Please design the foot that ties a brick-built bridge to the deck of a classroom rover. Each rover has four, so 20,000 a year.

Take the centre of a horizontal cross axle as datum. The axle is 4.8 mm across with 1.85 mm arms, and must sit tight enough not to slide out in play. The deck's top is 4 mm below it. Two vertical snap pins stand up from the deck, 8 and 16 mm along from the axle and square to it. They are 4.8 mm, with a 6.1 x 0.75 collar at the deck and lips that catch 7.3 above it. A beam on the same axle starts 4.1 mm to one side of the datum.

If a child lifts the loaded rover by one corner of the bridge, this foot sees 5 N. Pupils fit and remove it by hand.

Two hole directions in one small block decide this piece. The pin holes run vertically and open with the mould, which parts at mid-height. The axle hole runs across and needs one slide.

It is injection-moulded ABS, 23.6 long, 7.4 wide and 7.8 high, which leaves 0.4 mm to the neighbouring beam. The pin holes are 4.85 mm with 6.2 x 0.8 counterbores at both faces: the lower takes the collar, the upper the lips.

The cross hole is 4.7 mm at its tight end and widens with 0.6° of draft, so it grips the 4.8 mm axle over about the first 4.8 mm. Only the arm tips are gripped, and the flanks are free. The end round the axle has a 3.9 mm radius, which leaves at least 1.2 mm of wall. Pockets between the pin holes, 2.9 deep from both faces, keep the section even.

CAD program (build123d, mm):

```python
"""Connector. Two pin holes along z, and an axle hole along y at the origin."""

import math
from build123d import *

PITCH = 8
HOLE_D = 4.85
CBORE_D, CBORE_DEPTH = 6.2, 0.8
BEAM_W, BEAM_T = 7.4, 7.8
AXLE_D, AXLE_ARM = 4.8, 1.85
GRIP = 0.1  # interference of a round face between moulded flats, which give along their lines of contact
PLAY = 0.2  # between mouldings, and behind a catch
DRAFT = 0.6
BEAM_WALL, BEAM_SPINE, BEAM_RING_D, CORE_DEPTH = 1, 2.2, 7.6, 2.9  # core-outs between the holes
SLOPE = math.tan(math.radians(DRAFT))


def cross_hole():
    """An axle hole where it is tightest: four flats grip the axle's round tips, and its flanks are free."""
    with BuildSketch() as section:
        Rectangle(AXLE_D - GRIP, AXLE_ARM + PLAY / 2)
        Rectangle(AXLE_ARM + PLAY / 2, AXLE_D - GRIP)
    return section.sketch


def pin_hole(length, far_depth=CBORE_DEPTH, waist=None):
    """The room of a brick hole from z = 0 down, counterbored at both ends and drafted both ways from its waist."""
    waist = waist or (length / 2 if far_depth else length)
    bore, seat = HOLE_D / 2, CBORE_D / 2
    near = [(0, 0), (seat + CBORE_DEPTH * SLOPE, 0), (seat, -CBORE_DEPTH), (bore + (waist - CBORE_DEPTH) * SLOPE, -CBORE_DEPTH)]
    middle = [(bore, -waist)] if CBORE_DEPTH < waist < length - far_depth else []
    far = [(bore + (length - far_depth - waist) * SLOPE, far_depth - length)]
    if far_depth:
        far += [(seat, far_depth - length), (seat + far_depth * SLOPE, -length)]
    with BuildPart() as room:
        with BuildSketch(Plane.XZ):
            Polygon(*reversed([*near, *middle, *far, (0, -length)]), align=None)
        revolve(axis=Axis.Z)
    return room.part


def connector_core(length):
    """The connector's axle hole, which opens toward -y."""
    with BuildPart() as core:
        with BuildSketch(Plane.XZ.offset(-BEAM_W / 2)):
            add(cross_hole())
        extrude(amount=length, taper=-DRAFT)
    return core.part


with BuildPart() as part:
    with BuildSketch():
        SlotCenterPoint((PITCH, 0), (2 * PITCH, 0), BEAM_W)
        Rectangle(PITCH + 1, BEAM_W)
    extrude(amount=BEAM_T / 2, taper=DRAFT)
    with BuildSketch(Plane.XY.offset(BEAM_T / 2 - CORE_DEPTH)) as core:
        with Locations((1.5 * PITCH, 0)):
            Rectangle(PITCH, BEAM_W - 2 * BEAM_WALL)
            Rectangle(PITCH, BEAM_SPINE, mode=Mode.SUBTRACT)
        with Locations((PITCH, 0), (2 * PITCH, 0)):
            Circle(BEAM_RING_D / 2, mode=Mode.SUBTRACT)
        fillet(core.vertices(), 0.25)
    extrude(amount=CORE_DEPTH, taper=-DRAFT, mode=Mode.SUBTRACT)
    mirror(about=Plane.XY)
    with BuildSketch(Plane.XZ):
        Rectangle(PITCH, 2 * PITCH, align=(Align.MAX, Align.CENTER))
        Circle(BEAM_T / 2, mode=Mode.SUBTRACT)
    extrude(amount=BEAM_W, both=True, mode=Mode.SUBTRACT)  # round end
    add(connector_core(PITCH), mode=Mode.SUBTRACT)
    with Locations((PITCH, 0, BEAM_T / 2), (2 * PITCH, 0, BEAM_T / 2)):
        add(pin_hole(BEAM_T), mode=Mode.SUBTRACT)

result = part.part
```
